- Holds one battery down in a vehicle's pull-out drawer, and keeps it in the middle.
- Battery: 197 mm wide, 165 mm long, 170 mm high, 12 kg. A bump may throw it up with its own weight, 118 N.
- Datum: drawer floor, battery's middle. M4 threads in the floor at 113 mm to either side, 32 mm from the middle toward the terminals; the drawer's walls are at 127.3 mm.
- The strap is lifted out while the drawer stays on its slides. The slides' screws, 26 mm above the floor, reach in to 122.5 mm from the middle, and one pair of them stands above a strap's feet.
- Two foam pads, 130 mm apart and 4 mm thick when squeezed, lie on the battery.
- Live terminals begin 22 mm from the piece's centre line, on one side.
- One of the two also carries a fuse holder on top: M3 screws 59 mm apart, with press nuts 3 mm high beneath, whose shanks need 4.5 mm holes.
- Two per vehicle, 400 a year.

A hat shape does both jobs: the top presses on the pads, and the legs stand 1 mm from the battery on each side, so it cannot wander.

Flat steel bar, 30 × 2 mm, has the right width from the start and needs only four bends and drilling. At 30 mm it keeps 7 mm from the terminals. The strap sits 32 mm off the battery's middle, so a bump can tip the battery about its bottom edge at the terminals' end, and the strap then holds 118 N × 82.5 / 50.5 = 193 N. Each pad passes on 96 N, 35.5 mm inside the leg: 3.4 N m / 17 mm³ = 200 MPa at the fuse's holes, which S235 bears, with 235 MPa to its yield. Bar of 1 mm would see four times that and yield.

The underside of the top is 174 mm above the floor, which squeezes the pads to 4 mm; the fuse's nuts fit into that gap with 1 mm to spare. The feet are 19 mm long and end 6.8 mm from the drawer's walls. Feet of 22 mm would be 1 mm too long on each side for one of the two straps: they would catch under the slides' screws when it is lifted out. At 19 mm, with their holes at 113 mm, they pass the screws with 2 mm to spare. Both straps get the fuse holes, so either fits either place. Zinc plating covers the bent and drilled steel.

The model, in OpenSCAD:

```openscad
// Battery strap. Its legs keep the battery in the middle of the drawer.
//
// z = 0 is the underside of the strap's top, 174 mm above the drawer's floor;
// y = 0 is the strap's own centre line, 32 mm from the battery's middle.

$fn = 96;

THIN = 2;
BATTERY = [197, 165, 170];
STRAP_HALF = BATTERY[0] / 2 + 1;
STRAP_FOOT = 19;  // short enough to pass the slides' screws
STRAP_W = 30;
PAD_GAP = 4;
FUSE_PITCH = 59;
CLEAR_M4 = 4.5;
NUT_HOLE_M3 = 4.5;
SIDES = [1, -1];

STRAP_HOLE_PITCH = 2 * STRAP_HALF + STRAP_FOOT + 8;
FOOT_Z = THIN - BATTERY[2] - PAD_GAP;  // top of the feet
BEND_R = THIN;                         // inside radius of the bends
eps = 0.01;

// A pair of plain holes that run down from z.
module drill(pitch, z, d, depth = 25) {
    for (s = SIDES)
        translate([s * pitch / 2, 0, z - depth])
            cylinder(d = d, h = depth + eps);
}

// The area under the strap's upper face, with its bends rounded.
// It runs on past the feet, to be cropped there.
module hat() {
    half = STRAP_HALF + THIN;
    brim = half + 2 * STRAP_FOOT;
    low = FOOT_Z - 20;
    offset(r = -BEND_R) offset(delta = BEND_R)
        offset(r = BEND_R + THIN) offset(delta = -BEND_R - THIN)
            polygon([
                [-brim, low], [brim, low],
                [brim, FOOT_Z], [half, FOOT_Z],
                [half, THIN], [-half, THIN],
                [-half, FOOT_Z], [-brim, FOOT_Z]
            ]);
}

// The section of the bent sheet.
module section() {
    end = STRAP_HALF + THIN + STRAP_FOOT;
    intersection() {
        difference() {
            hat();
            offset(r = -THIN) hat();
        }
        translate([-end, FOOT_Z - THIN - 1])
            square([2 * end, THIN - FOOT_Z + THIN + 2]);
    }
}

difference() {
    rotate([90, 0, 0])
        linear_extrude(STRAP_W, center = true)
            section();
    drill(STRAP_HOLE_PITCH, FOOT_Z, CLEAR_M4);
    drill(FUSE_PITCH, THIN, NUT_HOLE_M3);
}
```
